This part joins the two front wheels of a golf trolley to the swivel under its nose. Take as datum the swivel axis at wheel-axle height. The lower swivel bearing's inner ring, 8 mm bore and 12.5 mm outside, has its face 43 mm above; an M8 bolt comes down through it, ends 4 mm above the datum and takes a lock nut, 13 mm across flats, from below. The bearing's housing is 45 mm across and starts at the same height. The wheels' 7.97 mm axle lies 61 mm behind the datum and must not turn in this part; the inner rings of the wheel bearings stop against it 33 mm to each side. The wheels are 150 mm across, with 64 mm between them. They carry 130 N standing and 400 N together at a path's edge, in mud and rain. 8,000 a year are wanted.

A hollow post and a trailing arm, moulded in one piece of PA6-GF30, do the job without a weld or a joint. The tool parts in the middle plane, and one slide from below forms the post's hollow.

The post is 38 mm across. A raised ring of 12 mm on top touches only the bearing's inner ring and leaves 1.5 to 2 mm to the housing. Inside, the nut bears on a central sleeve, held by four webs, with room round it for a socket.

The arm is an I-section, 26 mm wide with a 4 mm web, about 41 mm deep at the post. There 400 N × 42 mm = 17 N m gives about 5 MPa. Its weak side is twist, when one wheel alone takes a knock; that is to be tested.

The axle's boss is 66 mm long and narrows to 12 mm at its ends, so it meets only the inner rings. Its bore is reamed to 7.89 mm for a press fit. Nylon in the bolt's grip will relax, which is why the nut must be a locking one.

The part in build123d (millimetres):

```python
"""Castor body. Drawn in the side view from the foot of its stem's axis at axle height; Z runs along the axle."""

import math
from build123d import *

DRAFT, RIB_DRAFT = 1, 0.6
SLIP_FIT = 0.03
PLASTIC_FIT = 0.08
SWIVEL_X, FRONT_X, FRONT_R = -694, -633, 75
FRONT_Y = 55
FRONT_HUB = (-22, 20)
PIN_D = 8 - SLIP_FIT
SWIVEL_Z = (118, 166)
CASTOR_D, CASTOR_Z, STEM_NUT_Z = 38, (68, 117), 90
CUT = Mode.SUBTRACT
SIDES = (1, -1)


def tan(angle):
    return math.tan(math.radians(angle))


def oblong(x0, x1, y0, y1, radius=0):
    return [(x0, y0, radius), (x1, y0, radius), (x1, y1, radius), (x0, y1, radius)]


def outline(corners, inset=0, z=0):
    """A closed wire through corners (x, y) or (x, y, radius), moved inward by inset."""
    points = [Vector(c[0], c[1], z) for c in corners]
    count = len(points)
    hand = math.copysign(1, sum(a.X * b.Y - b.X * a.Y for a, b in zip(points, points[1:] + points[:1])))
    rounds = []
    for k, corner in enumerate(corners):
        come, go = (points[k] - points[k - 1]).normalized(), (points[(k + 1) % count] - points[k]).normalized()
        turn = math.atan2(come.cross(go).Z, come.dot(go))
        inward = Vector(-come.Y - go.Y, come.X + go.X).normalized() * hand
        tip = points[k] + inward * (inset / math.cos(turn / 2))
        if len(corner) > 2 and corner[2]:
            radius = max(corner[2] - inset * math.copysign(1, turn * hand), 0.3)
            back = radius * abs(math.tan(turn / 2))
            rounds.append((tip - come * back, tip + (go - come).normalized() * (radius / math.cos(turn / 2) - radius), tip + go * back))
        else:
            rounds.append((tip,))
    edges = []
    for here, there in zip(rounds, rounds[1:] + rounds[:1]):
        edges += [Edge.make_three_point_arc(*here)] if len(here) == 3 else []
        edges.append(Edge.make_line(here[-1], there[0]))
    return Wire(edges)


def pad(corners, *levels):
    """An outline raised along Z through levels (z, inset): the insets give draft and chamfers."""
    if len(levels) == 2 and levels[0][1] == levels[1][1]:
        return Solid.extrude(Face(outline(corners, levels[0][1], levels[0][0])), (0, 0, levels[1][0] - levels[0][0]))
    return Solid.make_loft([outline(corners, inset, z) for z, inset in levels], ruled=True)


def drafted(z0, z1, angle=DRAFT, inset=0):
    """Levels for a pad that narrows from z0 to z1."""
    return (z0, inset), (z1, inset + abs(z1 - z0) * tan(angle))


def parted(half, angle=DRAFT, edge=0, inset=0):
    """Levels for a pad that is widest at z = 0 and half high each way, with a chamfered edge."""
    upper = [(half - edge, inset + (half - edge) * tan(angle))] + [(half, inset + half * tan(angle) + edge)] * bool(edge)
    return (*((-z, i) for z, i in reversed(upper)), (0, inset), *upper)


def turned(profile):
    """Corners (r, z) or (r, z, radius) revolved about Z."""
    return Solid.revolve(Plane.XZ * Face(outline(profile)), 360, Axis.Z)


def post(d, z0, z1, angle=DRAFT):
    """A round boss or core pin, d across at z0, narrowing toward z1."""
    return turned([(0, z0), (d / 2, z0), (d / 2 - abs(z1 - z0) * tan(angle), z1), (0, z1)])


def cross_hole(d, half, cast=False):
    """A hole through half each way along Z: as drilled, or as the two core pins of a die leave it."""
    if not cast:
        return post(d, -half - 1, half + 1, 0)
    mouth = d / 2 - 0.3
    return turned([(0, -half - 1), (mouth, -half - 1), (mouth - (half + 1) * tan(DRAFT), 0), (mouth, half + 1), (0, half + 1)])


class Pad(BasePartObject):
    def __init__(self, corners, *levels, mode=Mode.ADD):
        super().__init__(pad(corners, *levels), mode=mode)


class Turned(BasePartObject):
    def __init__(self, profile, mode=Mode.ADD):
        super().__init__(turned(profile), mode=mode)


def rib(a, b, thick, z0, z1, angle=RIB_DRAFT):
    """A drafted rib from a to b in plan, thick at its root z0."""
    run = Vector(*b) - Vector(*a)
    return Pos(*a) * Rot(0, 0, math.degrees(math.atan2(run.Y, run.X))) * pad(oblong(0, run.length, -thick / 2, thick / 2), *drafted(z0, z1, angle))


ALONG_Y = Rot(-90, 0, 0)


def castor_core():
    """The hollow of the castor's post, from below: the nut's pocket, the stem's hole and the room round its sleeve."""
    low, high = (z - FRONT_R for z in CASTOR_Z)
    r = CASTOR_D / 2 - 3.5
    pocket = turned([(0, low - 5), (r + 0.2, low - 5), (r - 0.5, high - 4.2, 1), (8, high - 4.2, 1), (7.6, STEM_NUT_Z - FRONT_R), (4.35, STEM_NUT_Z - FRONT_R), (4.05, high + 2), (0, high + 2)])
    webs = [Rot(0, 0, turn) * rib((6, 0), (r + 1, 0), 2.6, high - 2, STEM_NUT_Z - FRONT_R + 2) for turn in range(0, 360, 90)]
    return ALONG_Y * pocket.cut(*webs)


cast = False

low, high = (z - FRONT_R for z in CASTOR_Z)
trail, r = FRONT_X - SWIVEL_X, CASTOR_D / 2
arm = [(10, low + 1), (trail - 6, -13, 10), (trail + 15, -13, 10), (trail + 15, 10, 10), (10, high - 5)]
pocket = [(12, low + 3.6), (trail - 6, -10.2, 7), (trail + 12, -10.2, 7), (trail + 12, 8, 7), (12, high - 9)]
column = ALONG_Y * turned([(0, low - 1), (r - 1, low, 1.5), (r, high - 1, 1), (6, high - 0.2), (6, SWIVEL_Z[0] - FRONT_R), (0, SWIVEL_Z[0] - FRONT_R)])
with BuildPart() as body:
    Pad(arm, *parted(13, edge=1))
    for s in SIDES:
        Pad(pocket, *drafted(s * 14, s * 2), mode=CUT)
    add(column)
    reach = FRONT_Y + FRONT_HUB[0]
    with Locations((trail, 0)):
        Turned([(0, -reach), (6, -reach), (6.1, 1.5 - reach), (7.4, 2 - reach), (8, 0), (7.4, reach - 2), (6.1, reach - 1.5), (6, reach), (0, reach)])
        add(cross_hole(PIN_D - PLASTIC_FIT, reach, cast), mode=CUT)
    add(castor_core(), mode=CUT)

result = body.part
```
